Across the white chest of a toy robot runs a lime green, V-shaped yoke, from the breastbone up to both shoulders. It is the strongest accent on the toy. Datum: the lowest fixing hole, on the mid-plane.

- The chest is ABS, 1.6 mm thick and curved both ways. It is nearly upright up to 6 mm above the datum, 3 mm further back at 18.5 mm, and 8.5 mm back at 25.5 mm.
- Fixing holes of 3.1 mm: at the datum, and 24 mm to each side at 19.5 mm up. Moving parts lie behind the wall, so nothing may stand out inside.
- Raised breast panels begin 14.3 mm from the mid-plane at −0.5 mm, and 17.7 mm at 10.2 mm. From there their upper edge rises toward a point 55 mm out at 26.5 mm, but the panels end within 49 mm of the mid-plane.
- A raised throat panel, 11.6 mm wide at 6.8 mm and 17.6 mm wide at 16.5 mm, stays visible.
- No sharp edges. The colour must survive years of handling. 100,000 a year.

Paint on a proud edge is the first thing that wears off a toy, so the yoke is its own moulding in lime ABS. ABS also cements well to the ABS chest.

Its back follows the chest's curve with 0.06 mm for the cement, and its face stands 2.8 mm proud, so the plate has the same thickness all over and cools evenly. Three 3 mm pegs in the chest's holes place it while the cement sets. They end 0.1 mm short of the wall's inner face and touch nothing behind it. Solid pegs would be thicker than the 2.7 mm plate, where about 60% of it is the usual limit, and sink marks would be likely to show on the yoke's face. So each peg is cored with a 1.6 mm hole from its end down to the plate's back, which leaves a wall of 0.7 mm, about a quarter of the plate.

The outline runs in the channel that the panels leave, about 1.3 mm or more from the breast panels, and parts in a V round the throat. The arms end 47.8 mm from the mid-plane.

The front edge is rounded to 1.2 mm. On top of the shoulders the chest slopes away, and there the plate would run out into a thin, sharp edge. A radius of 0.3 mm blunts it.

The part in FreeCAD (millimetres):

```python
"""Yoke, in its place on the robot: x runs across it, z runs up, and it faces -y. The brief's datum, the lowest fixing hole, lies at x = 0, z = 173.5."""

import math
import FreeCAD as App
import Part
from FreeCAD import Vector

WALL = 1.6
DRAFT = 1.2
BLUNT, FEATHER = 0.3, 125  # radius of a feather edge, round which the face turns by more than so many degrees
PEG = 3.0
PEG_CORE = 1.6  # hole in a peg, so that the plate's face doesn't sink over it


def at(u, v, w=0.0):
    """A point u across, v up and w out to the front."""
    return Vector(u, -w, v)


def tan(angle):
    return math.tan(math.radians(angle))


def both(half):
    """An outline from its right half; corners are (u, v)."""
    return half + [(-u, v) for u, v in reversed(half)]


def inset(outline, by):
    """The outline, moved inward all round."""
    spots = [Vector(u, v, 0) for u, v in outline]
    out = []
    for k, spot in enumerate(spots):
        a = (spot - spots[k - 1]).normalize()
        b = (spots[(k + 1) % len(spots)] - spot).normalize()
        moved = spot + Vector(0, 0, 1).cross(a + b) * (by / (1 + a.dot(b)))
        out.append((moved.x, moved.y))
    return out


def contour(outline, w):
    spots = [at(u, v, w) for u, v in outline]
    return Part.makePolygon(spots + spots[:1])


def pad(outline, start, end, draft=DRAFT):
    """An extrusion that has its size at start, and narrows by the draft toward end."""
    narrowed = inset(outline, abs(end - start) * tan(draft))
    return Part.makeLoft([contour(outline, start), contour(narrowed, end)], True, True)


def post(spot, d, start, end):
    return Part.makeCylinder(d / 2, end - start, at(*spot, start), Vector(0, -1, 0))


ROUND = (1, 0), (1, 0.175), (0.906, 0.523), (0.523, 0.906), (0, 1.047)  # poles of a quarter ellipse
SQUARE = (1, 0), (1, 0.45), (1, 1), (0.62, 1), (0, 1)  # and of a nearly square corner
FULLNESS = 0.5  # 0 is an ellipse and 1 nearly square


def chords(rows):
    return [math.hypot(b[0] - a[0], max(abs(q - p) for p, q in zip(a[1:], b[1:]))) for a, b in zip(rows, rows[1:])]


def faired(rows, count):
    """Rows at even steps, on curves that pass through the given ones and never overshoot them."""
    steps = chords(rows)
    run = [0]
    for step in steps:
        run.append(run[-1] + step)
    rates = [[(q - p) / h for p, q in zip(a, b)] for a, b, h in zip(rows, rows[1:], steps)]
    slopes = [rates[0]]
    for a, b in zip(rates, rates[1:]):
        slopes.append([2 * p * q / (p + q) if p * q > 0 else 0 for p, q in zip(a, b)])
    slopes.append(rates[-1])
    out = []
    for i in range(count):
        s = i * run[-1] / (count - 1)
        k = min(sum(r <= s for r in run), len(steps)) - 1
        t, h = (s - run[k]) / steps[k], steps[k]
        out.append([
            (1 + 2 * t) * (1 - t) ** 2 * a + t * (1 - t) ** 2 * h * p + t * t * (3 - 2 * t) * b + t * t * (t - 1) * h * q
            for a, b, p, q in zip(rows[k], rows[k + 1], slopes[k], slopes[k + 1])
        ])
    return out


def sunk(rows, wall):
    """The rows that lie one wall inside the given ones, or outside if the wall is negative."""
    reach, pick = abs(wall), min if wall > 0 else max
    end = wall if wall > 0 else 0.8 * wall
    first, last = rows[0][0] + end, rows[-1][0] - end
    out = []
    for k in range(121):
        v = first + (last - first) * (1 - math.cos(math.radians(k * 1.5))) / 2
        near = [
            (r, math.copysign(math.sqrt(max(wall**2 - (r[0] - v) ** 2, 0)), wall))
            for r in rows if v - reach < r[0] <= v + reach
        ]
        out.append([v, pick(r[1] - d for r, d in near), pick(r[2] - d for r, d in near)])
    return out


def skin(rows, wall, count=15):
    """Half a sculpted body, lofted along v through rows (v, half width, height).
    With a wall it is the room inside the shell, and with a negative one the face of a raised panel. Flanks and ends have their draft."""
    quarter = [(a + FULLNESS * (c - a), b + FULLNESS * (d - b)) for (a, b), (c, d) in zip(ROUND, SQUARE)]
    arch = [(-a, b) for a, b in quarter] + quarter[-2::-1]
    sections = []
    for v, half, high in faired(sunk(faired(rows, 900), wall), count):
        shear = tan(DRAFT) * (1 - 2 * (v - rows[0][0]) / (rows[-1][0] - rows[0][0]))
        poles = [at(a * (half - b * high * tan(DRAFT)), v + b * high * shear, b * high) for a, b in arch]
        curve = Part.BSplineCurve()
        curve.buildFromPolesMultsKnots(poles, [4, 1, 1, 1, 1, 1, 4], [0, 1, 2, 3, 4, 5, 6], False, 3)
        sections.append(Part.Wire([curve.toShape(), Part.LineSegment(poles[-1], poles[0]).toShape()]))
    return Part.makeLoft(sections, True, False, False, 8)


def corners(body, angle=55):
    """The edges of a body at which its face turns by more than this angle."""
    found = []
    for edge in body.Edges:
        faces = body.ancestorsOfType(edge, Part.Face)
        if edge.Degenerated or len(faces) != 2:
            continue
        middle = edge.valueAt(edge.getParameterByLength(edge.Length / 2))
        a, b = [face.normalAt(*face.Surface.parameter(middle)) for face in faces]
        if math.degrees(a.getAngle(b)) > angle:
            found.append(edge)
    return found


CHEST_WIDTHS = (139, 27), (143, 33.8), (150, 40.2), (157, 42.5), (162, 44), (171, 50.2), (180, 50.7), (192, 50.7), (199, 50.2), (204.5, 45)
CHEST_DEPTHS = (24, 28, 30, 30.5, 31, 31.5, 31.5, 28.5, 23, 13)
CHEST_ROWS = [(*place, depth) for place, depth in zip(CHEST_WIDTHS, CHEST_DEPTHS)]
YOKE = both([(11.3, 167.3), (16.5, 184.8), (47.8, 198.3), (44.5, 201.2), (18.2, 197.6), (10.6, 189.5), (7, 179.2)])
YOKE_HIGH = 2.8
YOKE_PEGS = (0, 173.5), (24, 193), (-24, 193)


def trim(rows, outline, high, edge, pegs, foot):
    """A plate that lies on a sculpted face of the torso, with pegs through the wall."""
    outer, inner = skin(rows, -high / 2), skin(rows, WALL - 0.1)
    studs = []
    for p in pegs:
        stud = post(p, PEG, 10, 40).common(outer).cut(inner)
        studs.append(stud.cut(post(p, PEG_CORE, 10, 40)))  # the plate closes these holes at its back

    plate = skin(rows, -high).common(pad(outline, foot, 40, 0.7))
    plate = plate.cut(skin(rows, -0.06)).Solids[0]
    broad = sorted(plate.Faces, key=lambda f: f.Area)[-2:]  # front and back
    front = min(broad, key=lambda f: f.CenterOfMass.y)
    plate = plate.makeFillet(edge, front.Edges)
    plate = plate.makeFillet(BLUNT, corners(plate, FEATHER))  # its upper edges, on the slope of the shoulders
    return plate.multiFuse(studs).Solids[0]


result = trim(CHEST_ROWS, YOKE, YOKE_HIGH, 1.2, YOKE_PEGS, 6)
Part.show(result)
```
